This bracket hangs a folding conveyor bed on a square leg post. Datum: the upper axle's centre, measuring downwards.

- An 8 mm axle sits at 0. It bows under load, so its end must be able to tilt.
- An 8 mm guide rod moves between 197.4 mm (bed open) and 236 mm (shut). The bracket must stop it at 197.4.
- The post's flat is 37 mm wide. M8 screws hold the bracket at 67 mm, directly on the post, and at 266 mm, on a boss 10.3 mm high.
- Both rods are alike and carry nuts 14.2 mm across, behind the bracket. The nuts seat 9.8 mm short of the plane of the post's face, and the rods end 1.3 mm short of it. The guide rod's nuts run in front of the post; the axle's lie above it, as the post ends 13.4 mm below the axle and its cap 9.4 mm below.

Loads: 2,140 N down at the axle; 2,030 N up at the end of the rod's travel. Damp docks. 21,000 a year; press tools are allowed above 20,000.

The guide rod's nut needs room between bracket and post, and the axle, being the same rod, needs its seat equally far out; yet the upper screw must pull the bracket onto the post. So the strip is stepped: its middle lies on the post and both ends stand 10.3 mm off.

The step makes the axle load bend the strip. At the upper screw's hole that is 2,140 × 10.3 / 168 = 131 N/mm², well inside S355 at 6 mm thick. The width is the post's full 37 mm flat. The bends have a 14 mm inside radius and slope at 35°, gentle for 6 mm plate.

The axle hole and the slot are both 8.4 mm wide, so a bowed rod can tilt. The slot's upper end meets the guide rod at 197.4 mm and is the bed's stop; below, the slot ends in a 12 mm eye. A progressive die pierces, steps and cuts it, and zinc plate follows.

CAD program (CadQuery, mm):

```python
"""Leg bracket. Axle hole at the origin, length along x; the middle steps up in z to lie on the post."""

from math import radians, sqrt, tan
import cadquery as cq

WIDTH = 584
OPEN_PITCH = 133  # 7.3 m over all when open, 1.8 m when shut
PLAY = 0.1  # between neighbours on an axle
HUB_L = 25.4
LONG_SPACER = 37.6
BRACKET_SPACER = 9
LINK_L = 238
LINK_T = 2
PIVOT_D = 8
POST = 45
SCREW_HOLE = 9
BRACKET_W, BRACKET_T, BRACKET_L, BRACKET_BEND_R, BRACKET_CORNER_R = 37, 6, 284, 14, 4
UPPER_STEP, LOWER_STEP, STEP_ANGLE = 22, 118, 35
UPPER_SCREW, LOWER_SCREW = 67, 266
SLOT_W, KEYHOLE_D, KEYHOLE_DOWN = 8.4, 12, 240  # the axle's hole is as wide as the slot, so that the axle can bow
POST_X = (WIDTH - POST) / 2
POST_FACE = POST_X - POST / 2
LINK_ROOM = LINK_T + PLAY  # half the room that a lattice takes on an axle
SLEEVE_L = 4 * HUB_L + 3 * LONG_SPACER + 6 * PLAY
LATTICE_X = SLEEVE_L + 2 * PLAY + 2 * LINK_ROOM
BED_X = LATTICE_X + LINK_ROOM + PLAY
BRACKET_X = BED_X + BRACKET_SPACER + PLAY
BRACKET_STEP = POST_FACE - BRACKET_X - BRACKET_T
STEP_RUN = BRACKET_STEP / tan(radians(STEP_ANGLE))


def depth(pitch):
    """From an axle down to the lower pivots."""
    return sqrt(LINK_L**2 - pitch**2)


SLOT_TOP = depth(OPEN_PITCH) + (SLOT_W - PIVOT_D) / 2  # all guide rods meet it together when the bed is fully open

height = BRACKET_STEP + BRACKET_T
miter = BRACKET_T / 2 * tan(radians(STEP_ANGLE / 2))  # from a corner of the middle line to those of the two sides, in x

# the strip runs past the round end, which the outline trims
strip = (
    cq.Workplane("XZ")
    .polyline([
        (-BRACKET_W, 0),
        (UPPER_STEP + miter, 0),
        (UPPER_STEP + STEP_RUN + miter, BRACKET_STEP),
        (LOWER_STEP - miter, BRACKET_STEP),
        (LOWER_STEP + STEP_RUN - miter, 0),
        (BRACKET_L, 0),
        (BRACKET_L, BRACKET_T),
        (LOWER_STEP + STEP_RUN + miter, BRACKET_T),
        (LOWER_STEP + miter, height),
        (UPPER_STEP + STEP_RUN - miter, height),
        (UPPER_STEP - miter, BRACKET_T),
        (-BRACKET_W, BRACKET_T),
    ])
    .close()
    .extrude(BRACKET_W / 2, both=True)
    # insides of the bends, then outsides
    .edges("|Y exc (<Z or >Z or <X or >X)")
    .fillet(BRACKET_BEND_R)
    .edges("(|Y and (<Z or >Z)) exc (<X or >X)")
    .fillet(BRACKET_BEND_R + BRACKET_T)
)

outline = (
    cq.Workplane("XY")
    .moveTo(0, -BRACKET_W / 2)
    .lineTo(BRACKET_L, -BRACKET_W / 2)
    .lineTo(BRACKET_L, BRACKET_W / 2)
    .lineTo(0, BRACKET_W / 2)
    .threePointArc((-BRACKET_W / 2, 0), (0, -BRACKET_W / 2))
    .close()
    .extrude(height)
    .edges("|Z and >X")
    .fillet(BRACKET_CORNER_R)
)

axle_hole = cq.Workplane("XY").circle(SLOT_W / 2).extrude(height)
screw_holes = (
    cq.Workplane("XY")
    .pushPoints([(UPPER_SCREW, 0), (LOWER_SCREW, 0)])
    .circle(SCREW_HOLE / 2)
    .extrude(height)
)
slot = (
    cq.Workplane("XY")
    .pushPoints([((SLOT_TOP + KEYHOLE_DOWN) / 2, 0)])
    .slot2D(KEYHOLE_DOWN - SLOT_TOP + SLOT_W, SLOT_W)
    .extrude(height)
)
keyhole = cq.Workplane("XY").pushPoints([(KEYHOLE_DOWN, 0)]).circle(KEYHOLE_D / 2).extrude(height)

result = strip.intersect(outline).cut(axle_hole).cut(screw_holes).cut(slot).cut(keyhole)
```
